A tracked robot carries a battery on each outer side of its hull, in the space inside the track, and this piece holds and covers it; 40 are needed a year. The battery weighs 1.5 kg, measures 224 × 66 mm and stands 50 mm out from the flat hull side. Measured from the battery's centre on that face, there are M4 threads in the hull at 122 mm ahead and behind, 15 mm up and down, and a plug of 30 × 18 mm leaves the battery's rear end 37 mm out from the hull. Rails lie 42 mm above and 37 mm below the centre, the front wheel's rim 129 mm ahead, and a flipper sweeps past 63 mm out; mud, water and stones come off the belt.

The hull side can serve as the fourth long wall, so the pod is a box open towards it. Height is tight, with 37 mm below the centre: battery, play and a 2.5 mm wall make 36 mm.

I print it in PA12 powder. Forty a year do not justify a mould, and the ears, pocket and plug opening come in one piece.

The pocket is 225 × 67 × 50.5 mm, which leaves 0.5 mm at each end and side of the battery. The outside is 230 × 72 × 53 mm, with rounded edges. Four ears, 4 mm thick, reach past the ends to the hull's threads. Their 5 mm holes take up the print's tolerance on M4 screws.

At the rear an opening of 31.5 × 19.5 mm lets the plug through with 0.75 mm all round, so it can be pulled with the pod in place.

Water gets in round the plug too. The pocket's floor lies 18 mm below the opening, and mud can block the joint with the hull, so without a drain the battery would stand in up to 18 mm of water. The lower long wall therefore has two 5 mm holes, 105 mm ahead of and behind the centre and 47 mm out from the hull, clear of the rail below, which is 20 mm thick there. Half of each hole lies under the battery's long outer edge, which is rounded by 3 mm, so the battery can't close it by resting on it. This makes the left and right pods mirror images, 20 of each a year. The model is the right pod; SIDE = -1 gives the left.

The model, in CadQuery:

```python
"""Battery pod. The origin is the battery's centre on the hull side; x runs to the rear, y down on the right pod and up on the left, z out from the hull."""

import cadquery as cq

SIDE = 1  # the right pod; -1 gives the left one, its mirror image
HULL_Y = 105
POD_L = 230
POD_H = 72
POD_W = 53
POD_WALL = 2.5
POD_EARS, POD_EAR_T = (244, 30), 4
POD_DRAIN_D, POD_DRAIN_PITCH, POD_DRAIN_Z = 5, 210, 47  # half under the battery's rounded edge, which can't close them
PLUG = (26, 30, 18)
PLUG_Y = 142


def pod_holes():
    return cq.Workplane("XY").rarray(*POD_EARS, 2, 2).circle(5 / 2).extrude(POD_EAR_T)


def drain_holes():
    """Through the lower long wall, near both ends."""
    return (
        cq.Workplane("XZ", origin=(0, SIDE * POD_H / 2, POD_DRAIN_Z))
        .rarray(POD_DRAIN_PITCH, 1, 2, 1)
        .circle(POD_DRAIN_D / 2)
        .extrude(SIDE * POD_WALL)
    )


ears = (
    cq.Workplane("XY")
    .rarray(1, POD_EARS[1], 1, 2)
    .slot2D(POD_EARS[0] + 12, 12)
    .extrude(POD_EAR_T)
)
cavity = cq.Workplane("XY").box(
    POD_L - 2 * POD_WALL, POD_H - 2 * POD_WALL, POD_W - POD_WALL, centered=(True, True, False)
)
plug_opening = (
    cq.Workplane("XY", origin=(0, 0, PLUG_Y - HULL_Y))
    .box(POD_L, PLUG[1] + 1.5, PLUG[2] + 1.5, centered=(False, True, True))
)

result = (
    cq.Workplane("XY")
    .box(POD_L, POD_H, POD_W, centered=(True, True, False))
    .edges("|Z").fillet(4)
    .faces(">Z").edges().fillet(3)
    .union(ears)
    .cut(cavity)
    .cut(plug_opening)
    .cut(pod_holes())
    .cut(drain_holes())
)
```
